We need the piece that holds one end of a pivot pin under the steel frame of a greenhouse robot. A sprung wheel carrier swings on that pin by a few degrees.

Take the pin's axis as datum. The pin is 15.95 mm in diameter and lies across the robot. The flat underside of a 40 × 40 × 3 steel tube is 163 mm above it. The carrier's bronze end faces are 140 mm apart; a lug stands beyond each, with 0.5 mm of play. Both lugs must line up once the frame is complete.

Worst loads at the pin, for one lug: 1.4 kN fore and aft, 2.1 kN up or down, 150 N along the pin. The air is damp and the floor wet. We use 160 a year.

The pin sits 163 mm below the tube, so bending from the fore-and-aft load decides the section. A flat plate with its width along the direction of travel suits that: S235, laser-cut, 10 mm thick and 40 wide. At the tube, 1.4 kN × 163 mm on 2,667 mm³ gives 86 MPa. The 150 N along the pin bends it the thin way and adds 37 MPa. Both together stay well below the 235 MPa yield.

S235 welds straight to the tube, and the 40 mm width matches it. The eye is 16.2 mm and is reamed in line with its mate after welding, since heat would pull two finished holes apart. The program shows the finished eye; the laser must cut it at 15 mm, or no metal is left to ream. The plate ends 22 mm below the axis, which leaves about 14 mm under the eye. Its lower corners have a 15 mm radius. It is powder coated with the frame.

CAD program (build123d, mm):

```python
"""Pivot lug, drawn lying flat: the pin's axis is z, and y points up to the tube."""

from build123d import *

UP = (0, 0, 1)
SKIN = 2
DECK_Z = 330
TUBE = 40
FRAME_TOP = DECK_Z - SKIN
FRAME_LOW = FRAME_TOP - TUBE
WHEEL_D = 250
AXLE_Z = WHEEL_D / 2
LUG_T = 10
LUG_EYE = 16.2
FROM_TOP = (Align.CENTER, Align.CENTER, Align.MAX)


def on(point, way):
    """The place at a point whose z axis points that way."""
    return Plane(origin=point, z_dir=way).location


def bore(points, out, d, depth):
    """Holes from points on a face that looks toward out."""
    with Locations(*[on(p, out) for p in points]):
        Cylinder(d / 2, depth, align=FROM_TOP, mode=Mode.SUBTRACT)


def outline(plane, points, radii=None):
    """A polygon on a plane; radii rounds the corners that it numbers."""
    with BuildSketch() as shape:
        with BuildLine():
            Polyline(*points, close=True)
        make_face()
        for k, r in (radii or {}).items():
            fillet(shape.vertices().sort_by_distance((*points[k], 0))[0], r)
    return plane * shape.sketch


top, half = FRAME_LOW - AXLE_Z, TUBE / 2
with BuildPart() as lug:
    extrude(outline(Plane.XY, [(-half, -22), (half, -22), (half, top), (-half, top)], {0: 15, 1: 15}), LUG_T, dir=UP)
    bore([(0, 0, LUG_T)], UP, LUG_EYE, LUG_T)

result = lug.part
```
